- Passes the drive from a cross shaft to a brush roller in a robot vacuum, without changing speed.
- Both neighbours are PA6 gears: module 0.6, 33 teeth, profile shift -0.3, 4.7 mm wide.
- It turns on a fixed steel pin of 2 mm that stands 19.45 mm from both of their axes.
- Along the pin there are 5.15 mm between a boss of 4.2 mm diameter and a flat cover.
- 1,250 rpm; 0.15 N m when the roller jams.
- Greased, some fine dust.
- 400,000 a year, two in each robot.

With equal speed on both sides and 19.45 mm to each axis, the idler takes the neighbours' own teeth: 33, module 0.6, shift -0.3. It is 20.6 mm across the tips.

A jam puts 0.15 N m / 9.9 mm = 15 N on a tooth. Over the full 4.7 mm width that is about 15 MPa, which acetal bears, though an idler's teeth bend both ways. Acetal also runs well against PA6 and on a bare steel pin, so no bush is needed. The bore is 2.15 mm, with a chamfer that helps it on to the pin.

A solid disc would sink as it cools and spoil the teeth. So one side is cored out to a 2 mm web, which leaves a rim of about 1.7 mm under the teeth and a hub wall of 1.6 mm. The hub keeps the whole width and stops the gear from tilting. Moulding yields finished teeth, and 0.45 mm of end play remains.

The part in CadQuery (millimetres):

```python
"""Idler gear."""

import math
import cadquery as cq

WALL = 2
MODULE = 0.6
WHEEL_TEETH = 33
SHIFT, BACKLASH = 0.3, 0.12
OUTPUT_FACE = 4.7
GEAR_PIN_D = 2


def polar(r, angle):
    return r * math.cos(math.radians(angle)), r * math.sin(math.radians(angle))


def teeth(count, shift, dedendum=1.25):
    """The outline of an involute gear with a tooth on +x."""
    pitch = MODULE * count / 2
    base, root, tip = pitch * math.cos(math.radians(20)), pitch + MODULE * (shift - dedendum), pitch + MODULE * (shift + 1)
    thick = MODULE * (math.pi / 2 + 2 * shift * math.tan(math.radians(20))) - BACKLASH / 2

    def involute(r):
        a = math.acos(min(base / r, 1))
        return math.tan(a) - a

    def flank(r, k, side):
        half = math.degrees(thick / 2 / pitch + involute(pitch) - involute(r))
        return polar(r, 360 * k / count + side * half)

    foot = max(base, root)
    middle = foot + 0.4 * (tip - foot)
    outline = cq.Workplane("XY").moveTo(*flank(root, 0, -1))
    for k in range(count):
        if k > 0:
            outline = outline.lineTo(*flank(root, k, -1))
        if root < foot:
            outline = outline.lineTo(*flank(foot, k, -1))
        outline = (
            outline.threePointArc(flank(middle, k, -1), flank(tip, k, -1))
            .lineTo(*flank(tip, k, 1))
            .threePointArc(flank(middle, k, 1), flank(foot, k, 1))
        )
        if root < foot:
            outline = outline.lineTo(*flank(root, k, 1))
    return outline.close()


recess = (
    cq.Workplane("XY", origin=(0, 0, -OUTPUT_FACE))
    .circle(14.6 / 2)
    .circle(5.4 / 2)
    .extrude(OUTPUT_FACE - WALL)
)

bore = GEAR_PIN_D + 0.15

gear = (
    teeth(WHEEL_TEETH, -SHIFT)
    .extrude(-OUTPUT_FACE)
    .cut(recess)
    .faces(">Z")
    .workplane(origin=(0, 0, 0))
    .cskHole(bore, bore + 2 * 0.3, 90)
)

result = gear
```
